- One half of a split joint that ties a crossbar to a drone's landing leg. The other half closes on it from the opposite side. Seen from the split, with the leg upright, the bar runs to the right.
- Datum: the point where the two tube axes meet, in the plane of the split.
- Leg: 25 mm tube, running through. Its upper end leans 6.7° toward the crossbar's side.
- Crossbar: 25 mm tube, level. It ends 17.5 mm from the datum.
- The opposite half brings three 3.5 mm thread-forming screws, which reach 9 mm past the split. Along the bar and upward they stand at (23, 20), (19, -20) and (-20, 2) mm.
- In a hard landing the legs spread and pull the bar with 250 N. Neither tube may be drilled.
- Mud, fertiliser, sun, frost.
- Four per drone: 1,600 a year.

Undrilled tubes have to be held by friction. At a coefficient of 0.2 on two faces, 250 N needs 250 / 0.4 = 625 N of squeeze on the bar, centred about 32 mm from the leg's axis. The leg takes a share of the screws' pull: about its axis, three equal screws act at 23 + 19 - 20 = 22 mm, so each must keep up 625 x 32 / 22, or about 900 N. The half therefore stops 0.3 mm short of the split plane, so the screws press on the tubes before the halves can meet.

Two crossing half-round troughs with three bosses are costly to machine and simple to mould. At 1,600 a year an injection mould pays. PA6-GF30 is stiff and holds formed threads.

The walls round the tubes are about 3 mm. The troughs grip 46 mm of the leg and 28 mm of the bar. Each boss is 10 mm deep with a pilot hole of 2.8 mm mean diameter, slightly tapered for the mould pin, and gives the screw nearly 9 mm of thread. Two bosses stand in the corners between the tubes, and the third stands behind the leg.

On their own, the bosses would break off. Each overlaps its trough's wall by only 0.3 to 0.4 mm, in a neck less than 4 mm wide and 3 mm high; 900 N at 4.7 mm would bend it with some 700 MPa, many times what PA6-GF30 bears. A web therefore joins each boss to the wall. It is as deep as the boss, and 8 mm wide at the split, with 2° of draft on each side. This brings the stress down to about 36 MPa, a third of what damp PA6-GF30 bears. The opposite half's bosses take the same pull, so its designer is asked for the same webs.

The model, in CadQuery:

```python
"""Tee seat."""

import cadquery as cq

LEG_D = 25
TEE_D, TEE_L, TEE_REACH, TEE_SKEW, TEE_GAP, TEE_BOSS_H = 31, 46, 46, 6.7, 0.6, 10
TEE_SCREWS = [(23, 20), (19, -20), (-20, 2)]
TEE_WEBS, TEE_WEB_W = [(23, 14), (19, -14), (-14, 2)], 8  # each joins a boss to its trough's wall


def tee_tubes(leg_d, bar_d, longer=0):
    leg = (
        cq.Workplane("XZ")
        .circle(leg_d / 2)
        .extrude(TEE_L / 2 + longer, both=True)
        .rotate((0, 0, 0), (0, 0, 1), -TEE_SKEW)
    )
    bar = cq.Workplane("YZ").circle(bar_d / 2).extrude(TEE_REACH + longer)
    return leg, bar


def tee_bores():
    return tee_tubes(LEG_D, LEG_D + 0.02, 1)


def screw_cones(bottom_r, top_r):
    cone = cq.Solid.makeCone(bottom_r, top_r, TEE_BOSS_H)
    return cq.Workplane("XY").pushPoints(TEE_SCREWS).eachpoint(lambda loc: cone.moved(loc))


def make_tee_half(hole):
    leg, bar = tee_tubes(TEE_D, TEE_D - 0.4)
    leg_bore, bar_bore = tee_bores()
    webs = (
        cq.Workplane("XY")
        .pushPoints(TEE_WEBS)
        .rect(TEE_WEB_W, TEE_WEB_W)
        .extrude(TEE_BOSS_H, taper=2)
    )
    upper = cq.Workplane("XY", origin=(0, 0, TEE_GAP / 2)).box(
        3 * TEE_REACH, 3 * TEE_REACH, TEE_D, centered=(True, True, False)
    )
    return (
        leg.union(bar)
        .union(screw_cones(5, 4.6))
        .union(webs)
        .cut(leg_bore)
        .cut(bar_bore)
        .cut(screw_cones(hole / 2 - 0.1, hole / 2 + 0.1))
        .intersect(upper)
    )


result = make_tee_half(2.8).mirror("XY")
```
